Two of these cut the grass under a slope mower, each swinging freely on a pivot 130 mm from a shaft that turns clockwise, seen from above, at 3,000 rpm. At the pivot the part runs against the flat underside of a carrier, on a bolt shoulder 13.5 mm in diameter, and is held up by a 24 mm wave washer that takes 1.2 mm of height above a 21 mm hexagon head 6 mm high. Together they must sweep at least 500 mm, inside skirts 293 mm from the shaft, and survive stones and wet sandy grass; 1,000 a year, before spares.

A blade must be hard at its edge yet not shatter on a stone. I take 3 mm 42CrMo4, punched and embossed while soft, then hardened and tempered to 45 HRC and ground.

It is 170 x 45 mm, with its tip 144 mm beyond the pivot. The outer corners sweep 550 mm and clear the skirts by 18 mm.

At speed its 0.174 kg, centred 189 mm from the shaft, pull with 0.174 x 314² x 0.189 = 3,250 N. Beside the 13.8 mm hole that is 3,250 / (31.2 x 3) = 35 MPa, and on the bolt's shoulder 80 MPa.

The pivot area is embossed 5 mm upward. This lowers the cutting edge below the carrier, and the hollow underneath takes washer and most of the bolt's head; only 2.2 mm stands out to the stones.

The leading edge is bevelled from above at 30 degrees over the outer 62 mm, where most of the cutting is done. A 0.4 mm land keeps it from chipping.

The model, in build123d:

```python
"""Blade. Origin on the underside, at the pivot. The raised seat shields most of the bolt's head."""

import math
from build123d import *

BLADE_L, BLADE_W, BLADE_T, BLADE_HEEL = 170, 45, 3, 26
BLADE_SEAT_D, BLADE_SEAT_H, BLADE_HOLE = 29, 5, 13.8
BLADE_EDGE_L, BLADE_EDGE_ANGLE, BLADE_EDGE_LAND = 62, 30, 0.4
UP = (Align.CENTER, Align.CENTER, Align.MIN)
CUT = Mode.SUBTRACT


def tan(degrees):
    return math.tan(math.radians(degrees))


def across(x):
    """Upright plane at x, drawn in y and z; its normal is +x."""
    return Plane.YZ.offset(x)


def outline(points, plane=Plane.XY):
    """Sketch of a polygon; a third number rounds that corner."""
    face = Face(Wire.make_polygon([p[:2] for p in points]))
    for x, y, r in (p for p in points if len(p) == 3):
        face = face.fillet_2d(r, [face.vertices().sort_by_distance((x, y, 0))[0]])
    return plane * face


def prism(points, plane, amount, mode=Mode.ADD):
    extrude(outline(points, plane), amount, dir=plane.z_dir, mode=mode)


def rounds(d, points, low, high, plane=Plane.XY, mode=Mode.ADD):
    """A pattern of cylinders square to a plane."""
    with Locations(*[plane.location * Pos(x, y, low) for x, y in points]):
        Cylinder(d / 2, high - low, align=UP, mode=mode)


def holes(d, points, low, high, plane=Plane.XY):
    rounds(d, points, low, high, plane, CUT)


tip, edge, r = BLADE_L - BLADE_HEEL, -BLADE_W / 2, BLADE_SEAT_D / 2
bevel = (BLADE_T - BLADE_EDGE_LAND) / tan(BLADE_EDGE_ANGLE)
with BuildPart() as blade:
    with BuildSketch():
        with Locations((BLADE_L / 2 - BLADE_HEEL, 0)):
            Rectangle(BLADE_L, BLADE_W)
    extrude(amount=BLADE_T)
    with Locations((0, 0, BLADE_T)):
        Cone(r + BLADE_SEAT_H, r, BLADE_SEAT_H, align=UP)
    Cone(r + BLADE_SEAT_H, r, BLADE_SEAT_H, align=UP, mode=CUT)
    holes(BLADE_HOLE, [(0, 0)], 0, BLADE_T + BLADE_SEAT_H)
    prism([(edge, BLADE_EDGE_LAND), (edge + bevel, BLADE_T), (edge, BLADE_T)], across(tip - BLADE_EDGE_L), BLADE_EDGE_L, CUT)

result = blade.part
```
